Design the ground link from a coaxial port's barrel to the circuit board, 600,000 a year (two per instrument).

Datum: the port's axis and the flat inner end of the barrel's hexagon, which is 12 mm across flats. From that end a 6.4 mm spigot sticks out, to be riveted over to 7.6 mm on top of this part. The board's solder side is parallel to the axis and 7.0 mm from it. Two solder lands lie 5.4 mm either side of the axis, from 4.5 to 8.0 mm inward of the hexagon's end. The port slides in along the board, so leave a small gap for solder. Keep the middle free for the 1 mm wide signal contact.

When a cable tugs with 100 N, the port tilts by up to 2 degrees, which moves this part by up to 0.4 mm at the lands. The solder must survive that.

The link has to conduct well and yet give way, since a stiff tab would pass the port's 0.4 mm of movement straight to the solder. Phosphor bronze strip of 0.2 mm does both. It is stamped in a progressive die and tin plated, and the spigot's hole serves as the pilot.

A flat plate with a 6.5 mm hole goes under the riveted spigot. Two legs, 1.6 mm wide, leave it beside the hole, and a 0.5 mm slot on each side keeps them free of the plate's eye. Each leg runs 4.5 mm inward, turns towards the board for nearly 7 mm, and ends in a 3.5 mm toe on its land. Those two runs at right angles let it bend whichever way the port tilts.

The toes stop 0.15 mm short of the board, which the solder fills. Bends have an inside radius of 0.4 mm, twice the thickness.

The part in OpenSCAD (millimetres):

```openscad
// Ground bracket.

$fn = 96;
eps = 0.01;

STEP_H = 14;
RIM_Z = 1.5;  // heights count from the bench; this one cancels out in DROP
STEP_Z = RIM_Z + STEP_H;
SPIGOT_D = 6.4;
BRACKET_T = 0.2;
BRACKET_R = 0.4;
BRACKET_W = 12.4;
BRACKET_BACK = 5.5;
BRACKET_CORNER = 2.5;
BRACKET_HOLE = SPIGOT_D + 0.1;
EYE_W = 8.2;
EYE_L = 4.4;
EYE_R = 1.5;
RELIEF = 1;
LEG_W = 1.6;  // the cranked legs spring as the port tilts, and spare their solder
LEG_RUN = 4.5;
TOE_L = 3.5;
BOARD_Z = RIM_Z + 21;
SOLDER_GAP = 0.15;  // the ports' feet slide in clear of the board
DROP = BOARD_Z - STEP_Z - SOLDER_GAP;  // from the ports' axis to their feet

// points of an arc about c, from angle a to angle b
function arc(c, r, a, b, n = $fn / 4) =
    [for (i = [0:n]) let (t = a + (b - a) * i / n) c + r * [cos(t), sin(t)]];

module plate() {
    half = concat(
        arc([-BRACKET_BACK + BRACKET_CORNER, BRACKET_W / 2 - BRACKET_CORNER], BRACKET_CORNER, 180, 90),
        [[-RELIEF, BRACKET_W / 2], [-RELIEF, EYE_W / 2]],
        arc([EYE_L - EYE_R, EYE_W / 2 - EYE_R], EYE_R, 90, 0)
    );
    translate([0, 0, -BRACKET_T])
        linear_extrude(BRACKET_T)
            difference() {
                polygon(concat(
                    half,
                    [for (i = [len(half) - 1:-1:0]) [half[i].x, -half[i].y]]
                ));
                circle(d = BRACKET_HOLE);
            }
}

middle = BRACKET_T / 2;
inner = BRACKET_R;  // the two sides of each bend
outer = BRACKET_R + BRACKET_T;

module leg() {
    // centres of the bends
    root = [middle - outer, -outer];
    knee = [middle + inner, -LEG_RUN + middle];
    ankle = [DROP - outer, -LEG_RUN + middle - outer];

    translate([0, -(BRACKET_W / 2 - LEG_W), 0])
        rotate([90, 0, 0])
            linear_extrude(LEG_W)
                polygon(concat(
                    [[-RELIEF - eps, 0]],
                    arc(root, outer, 90, 0),
                    arc(knee + [0, inner], inner, 180, 270),
                    arc(ankle, outer, 90, 0),
                    [[DROP, -LEG_RUN - TOE_L], [DROP - BRACKET_T, -LEG_RUN - TOE_L]],
                    arc(ankle, inner, 0, 90),
                    arc(knee + [0, inner], outer, 270, 180),
                    arc(root, inner, 0, 90),
                    [[-RELIEF - eps, -BRACKET_T]]
                ));
}

union() {
    plate();
    leg();
    mirror([0, 1, 0]) leg();
}
```
